Design the lower of two compression springs that work in series on a small vehicle's shock absorber. The upper spring gives 35 N/mm; the pair should give about 23 N/mm.

With the lower seat's face as zero, the spacer's face is at 48.5 mm when the unit is extended, and the force there must be 180 N. The worst force is 1,410 N, at full stroke on the hardest setting, and the coils must not close. The seat has a pilot 35 mm across and 4.5 mm high; the spacer has a spigot 36 mm across and 4 mm high. Both faces are 48 mm wide. A 30 mm tube runs through the middle, and there is room out to 55 mm diameter.

Our coiler winds one diameter only. Stones, mud and water hit the spring, and it must be yellow. Quantity: 100,000 a year.

For 23 N/mm in series with 35, this spring needs about 66 N/mm. I coil it from 6 mm spring-steel wire, 49 mm outside. The 37 mm bore clears the 36 mm spigot by 0.5 mm a side.

With a 43 mm mean diameter, 2.5 working turns give 81,000 × 6⁴ / (8 × 43³ × 2.5) = 66 N/mm. The free length is 48.5 + 180/66 = 51.2 mm. At 1,410 N it shortens by 21.4 mm to 29.8 mm, against 27 mm solid. With 2.75 turns it would close solid at that force.

Each end has a closed turn, ground flat, at the full diameter. The coil is stress-relieved, shot-peened and preset, because the worst shear stress is about 860 MPa; frequent full strokes on the hardest setting will tire it. Yellow powder coat goes on last.

CAD program (CadQuery, mm):

```python
"""Short spring."""

import cadquery as cq

SPRING_D = 49
SHORT_SPRING = dict(wire=6, outer=SPRING_D, active=2.5, fitted=48.5, free=51.2)  # 66 N/mm
spring = SHORT_SPRING

wire, active, length = spring["wire"], spring["active"], spring["fitted"]
r, closed = (spring["outer"] - wire) / 2, 1.02 * wire
rise = length - 2 * closed

end_turn = cq.Wire.makeHelix(closed, closed, r)
coils = cq.Wire.makeHelix(rise / active, rise, r, center=cq.Vector(0, 0, closed))
top_turn = end_turn.moved(cq.Location((0, 0, closed + rise), (0, 0, 1), 360 * active))
path = cq.Wire.assembleEdges(end_turn.Edges() + coils.Edges() + top_turn.Edges())

result = (
    cq.Workplane("XZ")
    .center(r, 0)
    .circle(wire / 2)
    .sweep(path, isFrenet=True, transition="transformed")
    .intersect(
        cq.Workplane("XY").box(2 * SPRING_D, 2 * SPRING_D, length, centered=(True, True, False))
    )
)
```
